Inside the torsion coil of a hand clamp, something must fill the space between the coil and the 6 mm pivot rivet, so that the coil stays in place and cannot drop onto a cable that passes close by. The coil's inside is 20.2 mm at rest and 19.5 mm when wound up; it is 23 mm long and lies between two ears 23.5 mm apart. It leans on this piece with about 20 N, from any side, while the levers swing through 48.5°. The piece is free to turn on the rivet. 200,000 a year are wanted.

The load is only 20 N and the surfaces rub, so a PA6 moulding does the job without grease.

At 18 mm outside it leaves 1.5 mm on the diameter when the coil is wound tightest. The bore is 6.3 mm, and the 22 mm length leaves 1.5 mm between the ears.

A solid plug would be nearly 6 mm thick and would sink as it cools. The piece is therefore a hub and a rim, each about 1.6 mm thick, joined by a web at mid-length and cored from both ends. The walls draft 0.6° away from the web, where the mould parts.

The gate needs a place that the coil cannot touch, however the bush turns. It sits on a flat 0.7 mm deep along the rim, which the coil bridges. The pocket behind is flattened too, so the rim keeps its wall there.

The part in CadQuery (millimetres):

```python
"""Spring bush. A hub and a rim on a web, cored from both ends; the rim keeps its wall behind the gate's flat."""

from math import cos, radians, sin, tan
import cadquery as cq

RIVET_D = 6
BUSH_D, BUSH_BORE, BUSH_LENGTH, BUSH_WALL, BUSH_DRAFT = 18, RIVET_D + 0.3, 22, 1.6, 0.6  # the coil's arbor, a tenth under its inside
GATE_FLAT = 0.7  # depth of a flat along the bush; the coil bridges it and clears the gate's vestige, however the bush turns


def beyond(x, z, angle):
    """The block outside a flat through (x, z) of the side view, facing +x, tilted up by the angle."""
    normal = (cos(radians(angle)), 0, sin(radians(angle)))
    plane = cq.Plane(origin=(x, 0, z), xDir=(0, 1, 0), normal=normal)
    return cq.Workplane(plane).rect(2 * BUSH_LENGTH, 2 * BUSH_LENGTH).extrude(BUSH_D)


end = BUSH_LENGTH / 2
draft = end * tan(radians(BUSH_DRAFT))
hub, rim = BUSH_BORE / 2 + BUSH_WALL, BUSH_D / 2 - BUSH_WALL

pocket = (
    cq.Workplane("XZ")
    .polyline([(hub, end), (hub + draft, BUSH_WALL / 2), (rim - draft, BUSH_WALL / 2), (rim, end)])
    .close()
    .revolve(360, (0, 0), (0, 1))
    .cut(beyond(rim - GATE_FLAT, end, -BUSH_DRAFT))
)
pocket = pocket.faces(">X").edges("not |Y").fillet(BUSH_WALL)
pocket = pocket.faces("<Z").edges().fillet(BUSH_WALL / 2)

bush = (
    cq.Workplane("XZ")
    .polyline([(BUSH_BORE / 2, 0), (BUSH_D / 2, 0), (BUSH_D / 2 - draft, end), (BUSH_BORE / 2 + draft, end)])
    .close()
    .revolve(360, (0, 0), (0, 1))
    .cut(beyond(BUSH_D / 2 - GATE_FLAT, 0, BUSH_DRAFT))
    .cut(pocket)
    .mirror("XY", union=True)
)

result = bush
```
